Wearers lock a device to a vest by turning this piece with thumb and fingers, without looking. It runs on an M6 steel stud and presses on a flat steel collar, 38 mm across, whose face is the datum; the stud stands 8.8 mm out of it when the lock is tight. The lock needs 1 N m, which pulls the stud with about 700 N. Fingertips need at least 10 mm between collar and rim. It is handled daily, worn outside clothing and must come off the stud for service. Five are needed a year, in black, at the lowest sensible weight.

The thread and the daily handling ask for metal, and the weight for a light one, so it is turned from aluminium 6061 and black anodised.

The head is 38 mm across and 8 mm thick. At its rim 1 N m takes 1000 / 19 = 53 N, shared between thumb and fingers. A crossed knurl, 0.3 mm deep, keeps them from slipping, and 1 mm chamfers take the sharpness off the edges.

A stem 16 mm across holds the head 12 mm off the collar, which gives the fingertips their room. A 1 mm fillet joins stem and head.

The M6 thread is blind, so the front stays closed. It is 13 mm deep, 4 mm more than the stud reaches, so the knob always lands on the collar and not on the stud's end. Over the engaged 8.8 mm, about 83 mm² of thread carries 700 N: 8.4 MPa.

The part in build123d (millimetres):

```python
"""Knob. Its stem bears on z = 0."""

import math
from build123d import *

PITCH = {2: 0.4, 2.5: 0.45, 3: 0.5, 4: 0.7, 5: 0.8, 6: 1}
KNOB_D, KNOB_T, KNOB_EDGE, STEM_D, STEM_L, KNOB_TAP = 38, 8, 1, 16, 12, 13
KNURL_TEETH, KNURL_ANGLE, KNURL_DEPTH = 72, 30, 0.3
TURNED_EDGE = 0.5
FLIP = Rot(180, 0, 0)
SIDES = (1, -1)
ABOVE = (Align.CENTER, Align.CENTER, Align.MIN)


def tapped(d, depth):
    """The room of a blind tapped hole, downward from z = 0: thread, two pitches of core hole, drill point."""
    core, bottom = (d - PITCH[d]) / 2, depth + 2 * PITCH[d]
    with BuildPart() as room:
        with BuildSketch(Plane.XZ):
            Polygon((0, 0), (0, -bottom - 0.6 * core), (core, -bottom), (core, -depth), (d / 2, -depth), (d / 2, 0), align=None)
        revolve(axis=Axis.Z)
    return room.part


with BuildPart() as knob:
    with Locations((0, 0, STEM_L)):
        Cylinder(KNOB_D / 2, KNOB_T, align=ABOVE)
    chamfer(knob.edges().filter_by(GeomType.CIRCLE), KNOB_EDGE)
    Cylinder(STEM_D / 2, STEM_L, align=ABOVE)
    chamfer(knob.edges().group_by(Axis.Z)[0], TURNED_EDGE)
    fillet(knob.edges().filter_by(GeomType.CIRCLE).filter_by_position(Axis.Z, STEM_L, STEM_L).sort_by(SortBy.RADIUS)[0], KNOB_EDGE)
    with Locations(FLIP):
        add(tapped(6, KNOB_TAP), mode=Mode.SUBTRACT)
    for hand in SIDES:
        with PolarLocations(KNOB_D / 2, KNURL_TEETH), Locations(Pos(0, 0, STEM_L + KNOB_T / 2) * Rot(hand * KNURL_ANGLE, 0, 45)):
            Box(KNURL_DEPTH * math.sqrt(2), KNURL_DEPTH * math.sqrt(2), KNOB_T + 2, mode=Mode.SUBTRACT)

result = knob.part
```
